A laser head is swung sideways by a fingertip screw that pushes on its tail. Design that screw. Distances run outward from the tail's hard pad at mid-travel.

- Pad: met by a supplied 4 mm hardened ball, standing 1 mm proud of the screw.
- Bush: brass, threaded M6 x 0.5 from 9.5 to 18 mm. It is pressed from outside into a 10 mm bore with the screw already in it.
- Knob: fitted last, with a 5 mm bore 6.5 mm deep and an M3 set screw 3 mm from its inner face.
- Travel: 4.25 mm each way. The screw stops on the bush's inner end, the knob on its outer end.
- Load: 32 N from a spring and 5.4 N from a pulled cable; 0.15 N·m while turning, 0.7 N·m at the stops.
- The knob is handled daily and wiped with alcohol.
- 200 a year.

The order of assembly decides this shape. The screw goes through the bore together with its bush, so its head may be no wider than 10 mm, yet it must stop on the bush's end. I made it 8 mm. At the other end the 4.96 mm spigot passes through the M6 thread, so the knob can follow last.

The lengths come from the travel. The head is 9.5 - 1 - 4.25 = 4.25 mm thick. From its underside to the knob's shoulder are 17 mm, the 8.5 mm bush plus 8.5 mm of travel.

It is turned from 303 stainless, which machines easily and does not gall in brass, and passivated. A 5.2 mm neck under the head is the thread's run-out.

The ball sits in a 3.97 mm hole, 3 mm deep, and is held by the press fit. A notch 3.3 mm long is cut about 1 mm into the spigot. The set screw drops into it, so the knob can neither slip round nor pull off.

The model, in FreeCAD:

```python
"""Yaw screw. z = 0 is the head's face round the ball, 1 mm outward from the pad at mid-travel; outward is -z."""

import FreeCAD as App
import Part
from FreeCAD import Vector

PLAY = 0.04
BASE_W = 44
TAIL_WEB_Y = -5
SCREW_D = 6
NECK_D = 5.2
NECK_L = 1.1
TIP_BALL_D = 4
BALL_SINK = 3
TIGHT = 0.03
YAW_TRAVEL = 4.25
BUSH_L = 7.5
BUSH_FLANGE_T = 1
YAW_END = TIP_BALL_D - BALL_SINK - TAIL_WEB_Y
YAW_L, YAW_HEAD_D, YAW_HEAD_T = BASE_W / 2 + BUSH_FLANGE_T + YAW_TRAVEL - YAW_END, 8, BASE_W / 2 - BUSH_L - YAW_TRAVEL - YAW_END
SPIGOT_D, SPIGOT_L, SPIGOT_FLAT, NOTCH_W = 5, 6, 1.5, 3.3
LOCK_Z = 3


def rod(d, bottom, top):
    """A cylinder about z between two heights."""
    return Part.makeCylinder(d / 2, top - bottom, Vector(0, 0, bottom))


def ball_tipped(head, thick, length):
    screw = rod(head, -thick, 0).multiFuse([
        rod(NECK_D, -thick - NECK_L, -thick),
        rod(SCREW_D, -length, -thick - NECK_L),
    ])
    return screw.cut(rod(TIP_BALL_D - TIGHT, -BALL_SINK, 0))


spigot = rod(SPIGOT_D - PLAY, -YAW_L - SPIGOT_L, -YAW_L)
notch = Part.makeBox(SPIGOT_D, 2 * SPIGOT_D, NOTCH_W,
                     Vector(-SPIGOT_FLAT - SPIGOT_D, -SPIGOT_D, -YAW_L - LOCK_Z - NOTCH_W / 2))

part = ball_tipped(YAW_HEAD_D, YAW_HEAD_T, YAW_L)
part = part.fuse(spigot).cut(notch)

result = part.removeSplitter()
Part.show(result)
```
